A breaker's closing spring stands beside its mechanism and pushes up against one fixed pin, which we want you to design. Measure sideways from the middle between the two side plates.

The plates lie from 29 to 33.76 mm on either side, with 22 mm holes in line. On the left, the eye of the spring's guide sits on the pin. It is 18 mm wide, has a 16 mm bore, and is centred at 96 mm. It rocks up to 8 degrees each way whenever the spring is charged or released, and mustn't wander along the pin.

The pin is put into the left plate from inside, and then the right plate is pushed on. After that the pin mustn't need anything fitted between the plates.

The spring pushes with 610 N when discharged and 2,570 N when charged, 10,000 times. The place is dry and indoors. Yearly need: 1,500.

The load hangs far outside the plates, so bending sets the size. In the left plate's hole it reaches 2,570 N x 64.6 mm = 166 N m, which a 21.95 mm pin bears with 160 MPa. Heat-treated 42CrMo4 has ample reserve for that. The pin is turned and then phosphated.

Nothing is to be fitted between the plates later, so the pin locates itself: a 28 mm collar, 57.8 mm long, fills the 58 mm between them with 0.1 mm to spare at each end. The right end stands 1 mm out of its plate.

To the left the pin keeps 21.95 mm as far as 86.9 mm. There a shoulder, chamfered by 1 mm, holds the eye on its inner side. A journal of 15.95 mm carries it, with 2,570 x 9.1 = 23 N m at its root, or 59 MPa. A groove at 105.1 mm takes a clip on the outer side.

The part in build123d (millimetres):

```python
"""Spring anchor. z counts leftward from the middle between the side plates; SPRING_X counts to the right."""

from math import radians, sin, tan
from build123d import *

def both(size, middle=0):
    return middle - size, middle + size


T_PLATE = 4.76
RUN = 0.05
END_PLAY = 0.1
CLIP = {3.2: (7, 0.6), 4: (9, 0.7), 6: (12, 0.7), 8: (16, 1), 9: (18.5, 1.1), 12: (23, 1.3)}  # DIN 6799 by groove: outside, thickness
PLATE_IN = 29
PLATE_OUT = PLATE_IN + T_PLATE
CRANK_SEAT_D = 22
CRANK_PIN_D = 16
SPRING_X = -96
SPRING_EYE = 18


def outline(*corners):
    """A face within corners (u, v) or (u, v, radius)."""
    turns = []
    for before, corner, after in zip(corners[-1:] + corners[:-1], corners, corners[1:] + corners[:1]):
        point = Vector(corner[:2])
        if len(corner) == 2 or not corner[2]:
            turns.append([point])
            continue
        back, on = (Vector(before[:2]) - point).normalized(), (Vector(after[:2]) - point).normalized()
        half = radians(back.get_angle(on)) / 2
        run, rise = corner[2] / tan(half), corner[2] / sin(half) - corner[2]
        turns.append([point + back * run, point + (back + on).normalized() * rise, point + on * run])
    edges = []
    for turn, following in zip(turns, turns[1:] + turns[:1]):
        if len(turn) == 3:
            edges.append(Edge.make_three_point_arc(*turn))
        if (following[0] - turn[-1]).length > 1e-6:
            edges.append(Edge.make_line(turn[-1], following[0]))
    return Face(Wire(edges))


def panel(us, vs, radius=0):
    """A rectangle between two values of u and two of v."""
    return outline((us[0], vs[0], radius), (us[1], vs[0], radius), (us[1], vs[1], radius), (us[0], vs[1], radius))


def spin(face, mode=Mode.ADD, plane=Plane.XZ):
    """Revolves a section in (radius, height) about the plane's upright axis."""
    with BuildSketch(plane) as profile:
        add(face)
    revolve(profile.sketch, Axis(plane.origin, plane.y_dir), mode=mode)


def steps(start, *rounds, bore=0, edge=0.5, lead=0, root=0):
    """The section of a turned piece from height start: rounds are (diameter, up to height).

    Both ends are chamfered, the bore by lead; high shoulders have the radius root at their foot.
    """
    corners, height, sizes = [], start, [0, *[diameter for diameter, _ in rounds], 0]
    for (diameter, end), before, after in zip(rounds, sizes, sizes[2:]):
        corners += [(diameter / 2, z, root * (beside > diameter + 4 * root)) for z, beside in ((height, before), (end, after))]
        height = end
    first, last = corners[0][0], corners[-1][0]
    if edge:
        corners = [(first - edge, start), (first, start + edge), *corners[1:-1], (last, height - edge), (last - edge, height)]
    return outline((bore / 2 + lead, start), *corners, (bore / 2 + lead, height), *[(bore / 2, height - lead), (bore / 2, start + lead)] * bool(lead))


def clip_groove(size, start):
    """The groove for a DIN 6799 clip that lies from start upward."""
    spin(panel((size / 2, size), (start, start + CLIP[size][1] + 0.05)), Mode.SUBTRACT)


start, end = both(SPRING_EYE / 2 + END_PLAY, -SPRING_X)
with BuildPart() as anchor:
    spin(steps(-PLATE_OUT - 1, (CRANK_SEAT_D - RUN, END_PLAY - PLATE_IN), (28, PLATE_IN - END_PLAY), (CRANK_SEAT_D - RUN, start), (CRANK_PIN_D - RUN, end + 4)))
    chamfer(anchor.edges().filter_by_position(Axis.Z, *both(0.01, start)).sort_by(SortBy.LENGTH)[-1], 1)
    clip_groove(12, end)

result = anchor.part
```
